- Holds a 15 kg torch-cleaning unit in front of a machine column.
- Datum: the column's flat front face and the lower pair of its threads, in mm.
- Column: M8 threads 200 apart, at heights 0 and 90.
- The unit hangs underneath. Its top face is 47.5 below the datum, with two M8 threads 100 apart, 115 out from the column. Its weight acts about 175 out.
- The unit's clamp and cutter rise past this part from 185 out, so nothing may reach that far.
- The robot dips its torch into the unit several times an hour, gently.
- Spatter, dust and a little anti-spatter spray.
- Make 60 a year.

Everything hangs from one level face and bolts to one upright face, so a single bend does the job. The part is laser-cut from 5 mm S235 and folded to an L, 250 mm wide.

The upright leg rises to 115 mm, 25 mm past the upper screws. The level leg ends 175 mm out, which keeps 10 mm clear of the clamp and cutter. At the bend the unit's weight gives 147 N × 175 mm = 26 N m. On a section of 250 by 5 mm that is about 25 MPa, so no gusset is needed, and none gets in the way of the spray bottle or the screws.

Four 9 mm holes take the column's screws and two take the unit's. Their 1 mm of play is enough, as the robot learns the unit's place once it is fitted. Powder coating stands up to the spray.

The model, in build123d:

```python
"""Cleaner bracket."""

from build123d import *

CENTRE = [(0, 0)]


def grid(xs, ys):
    return [(x, y) for x in xs for y in ys]


def pair(middle, span):
    return middle - span / 2, middle + span / 2


CLEAR = {3: 3.4, 4: 4.5, 5: 5.5, 6: 6.6, 8: 9, 10: 11, 12: 13.5, 16: 17.5, 24: 25}
SHELF_T = 5
CLEANER_BOLTS, CLEANER_FEET = grid(pair(0, 200), (0, 90)), grid(pair(0, 100), [-115])
XY, YZ, XZ = Plane.XY, Plane.YZ, Plane.XZ
CUT = Mode.SUBTRACT


def face_at(origin, normal, x):
    return Plane(origin, x_dir=x, z_dir=normal)


def rod(d, z0, z1, points=CENTRE, plane=XY, mode=Mode.ADD):
    with Locations(*[plane.location * Pos(x, y, (z0 + z1) / 2) for x, y in points]):
        Cylinder(d / 2, abs(z1 - z0), mode=mode)


def bore(d, z0, z1, points=CENTRE, plane=XY):
    rod(d, z0, z1, points, plane, CUT)


def folded(line, t, width):
    """Sheet bent along a mid-line in (y, z), with an inside radius of 1.5 t (3 t in plate), and its width along x."""
    inside = t * (3 if t >= 12 else 1.5)
    with BuildPart() as piece:
        with BuildLine(YZ) as path:
            FilletPolyline(*line, radius=inside + t / 2)
        heading = Vector(0, *line[1]) - Vector(0, *line[0])
        with BuildSketch(face_at((0, *line[0]), heading, (1, 0, 0))):
            Rectangle(width, t)
        sweep(path=path.wire())
    return piece.part


CLEANER_LINE = [(-SHELF_T / 2, 115), (-SHELF_T / 2, -45), (-175, -45)]

with BuildPart() as bracket:
    add(folded(CLEANER_LINE, SHELF_T, 250))
    bore(CLEAR[8], 0, SHELF_T, CLEANER_BOLTS, XZ)
    bore(CLEAR[8], *pair(CLEANER_LINE[1][1], SHELF_T), CLEANER_FEET)

result = bracket.part
```
